Please design the spring that centres a skateboard truck's steering. Two sit on each 9.525 mm kingpin, one on either side of the swinging axle carrier. Each stands in a 25.2 mm round seat in the carrier and a 25.4 mm recess in a steel washer, with 14.8 mm from floor to floor at rest. A slot of 16 by 18.5 mm runs through the carrier's floor, to clear the kingpin as the carrier tilts.

The carrier tilts up to 29 degrees each way, and the spring has to bring it back. Riders tune it with the kingpin's nut (24 threads an inch), from one turn looser to two turns tighter, and it must never go slack. One turn is shared by both springs. All four on a board should together resist about 80 N·m at full lean. A landing can press one with 3.8 kN. It works outdoors, in wet and grit. 800 a year.

A plain barrel of polyurethane rubber, 90A, is spring and damper in one piece, and stands water and grit. It is cured from a weighed charge in a two-part mould, which suits 800 a year.

The outside is 25 mm, close in both seats, so that they centre it and hold its ends from spreading. The bore is 9.7 mm, to slide over the kingpin. Free height is 16 mm, a squeeze of 1.2 mm at rest. One turn of the nut moves 1.06 mm, or 0.53 mm for each bushing, so the loosest setting still leaves about 0.7 mm.

The rims are rounded by 0.5 mm to enter the seats. A landing puts 3.8 kN on the barrel's 417 mm², about 9 MPa. At the carrier the slot leaves its flat end only about 211 mm² to stand on, so there it is about 18 MPa, and the rubber can be pushed into the slot. That, and the 80 N·m, need a test on the first sets.

The part in CadQuery (millimetres):

```python
"""Bushing."""

import cadquery as cq

BUSH_D = 25
BUSH_H = 16
BUSH_BORE = 9.7
BUSH_R = 0.5

result = (
    cq.Workplane("XY")
    .circle(BUSH_D / 2)
    .extrude(BUSH_H)
    .edges("%CIRCLE")
    .fillet(BUSH_R)
    .faces(">Z")
    .workplane(origin=(0, 0, 0))
    .hole(BUSH_BORE)
)
```
